- One sheet of the 90 mm stator stack in a four-pole servo motor.
- Datum: the motor axis.
- Housing: bore 64.91 mm, into which the stack is shrunk.
- Rotor: 34.2 mm across, four poles, about 0.75 T in the gap, 6,000 rpm, so 200 Hz in the iron.
- Winding: six coils, each spanning a quarter turn, giving twelve coil sides at even pitch, the first 15° off level. Each side is 62 wires of 0.63 mm, fed in from the bore, inside 0.25 mm insulation.
- Two 4 mm pins come in from the top to radius 31.3 and hold the stack against 5.5 Nm.
- Total iron loss should stay near 30 W.
- 270,000 sheets a year.

At 200 Hz eddy currents decide the material. M400-50A has about three times mild steel's resistivity and loses a third as much. At 270,000 a year the sheets are stamped in a progressive die, which also holds the rim closely enough for the 0.09 mm shrink fit. The rim is not ground afterwards: that would smear the sheets together across their insulating varnish, and give eddy currents a path from sheet to sheet.

The rim is 65 mm and the bore 35, which leaves 0.4 mm to the rotor. Twelve teeth with parallel sides, 4.3 wide, carry 0.75 x 9.16 / 4.3 = 1.6 T. The slots widen outward to a radius of 26.3, leaving a 6.2 mm yoke at about 1.4 T.

Slot mouths are 2.2 mm: wide enough to feed 0.63 wire, narrow enough to keep the tooth tips. A notch 4.05 wide and 1.2 deep takes the pins. It lies behind the top tooth, not behind a slot, where the yoke is thinnest.

The part in FreeCAD (millimetres):

```python
"""Stator lamination."""

import math
import FreeCAD as App
import Part
from FreeCAD import Vector

SHEET_T = 0.5
STATOR_D = 65
STATOR_BORE = 35
RIM_NOTCH_W, RIM_NOTCH_DEPTH = 4.05, 1.2
SLOTS, TOOTH_W, SLOT_MOUTH_W, SLOT_FROM, SLOT_TO, SLOT_R = 12, 4.3, 2.2, 18.4, 26.3, 0.6
SLOT_PITCH = 360 / SLOTS
VARNISH = 0.03
FILM_T = 0.25
LINED = FILM_T + 2 * VARNISH
COIL_FROM = SLOT_FROM + LINED
ORIGIN, AXIS = Vector(0, 0, 0), Vector(0, 0, 1)


def slope(angle):
    return math.tan(math.radians(angle))


SLOT_ANGLES = [SLOT_PITCH * (k + 0.5) for k in range(SLOTS)]


def slot_half_width(x, inset=0):
    """Half the width of a slot between two parallel teeth, at x from the axis."""
    return x * slope(SLOT_PITCH / 2) - (TOOTH_W / 2 + inset) / math.cos(math.radians(SLOT_PITCH / 2))


def upright_edges(shape):
    return [e for e in shape.Edges if e.BoundBox.ZLength > SHEET_T / 2]


def slot_prism(start, inset=0, end=SLOT_TO):
    """The slot on +X from start outward, drawn in by inset along its sides and bottom."""
    end -= inset
    near, far = slot_half_width(start, inset), slot_half_width(end, inset)
    outline = Part.makePolygon([
        Vector(start, -near, 0),
        Vector(end, -far, 0),
        Vector(end, far, 0),
        Vector(start, near, 0),
        Vector(start, -near, 0),
    ])
    prism = Part.Face(outline).extrude(Vector(0, 0, SHEET_T))
    corners = [e for e in upright_edges(prism) if e.CenterOfMass.x > (start + end) / 2]
    return prism.makeFillet(SLOT_R - inset, corners)


def rim_notch():
    corner = Vector(-RIM_NOTCH_W / 2, STATOR_D / 2 - RIM_NOTCH_DEPTH, 0)
    block = Part.makeBox(RIM_NOTCH_W, 2 * RIM_NOTCH_DEPTH, SHEET_T, corner)
    return block.makeFillet(SHEET_T / 2, upright_edges(block))


slot, notch = slot_prism(SLOT_FROM), rim_notch()
mouth = Part.makeBox(COIL_FROM, SLOT_MOUTH_W, SHEET_T, Vector(0, -SLOT_MOUTH_W / 2, 0))
opening = slot.fuse(mouth)

# The cylinders' seams are turned into the notch and the first slot mouth
disc = Part.makeCylinder(STATOR_D / 2, SHEET_T).rotated(ORIGIN, AXIS, 90)
bore = Part.makeCylinder(STATOR_BORE / 2, SHEET_T).rotated(ORIGIN, AXIS, SLOT_ANGLES[0])

lamination = disc.cut(bore).cut(notch)
for angle in SLOT_ANGLES:
    lamination = lamination.cut(opening.rotated(ORIGIN, AXIS, angle))

result = lamination.removeSplitter()
Part.show(result)
```
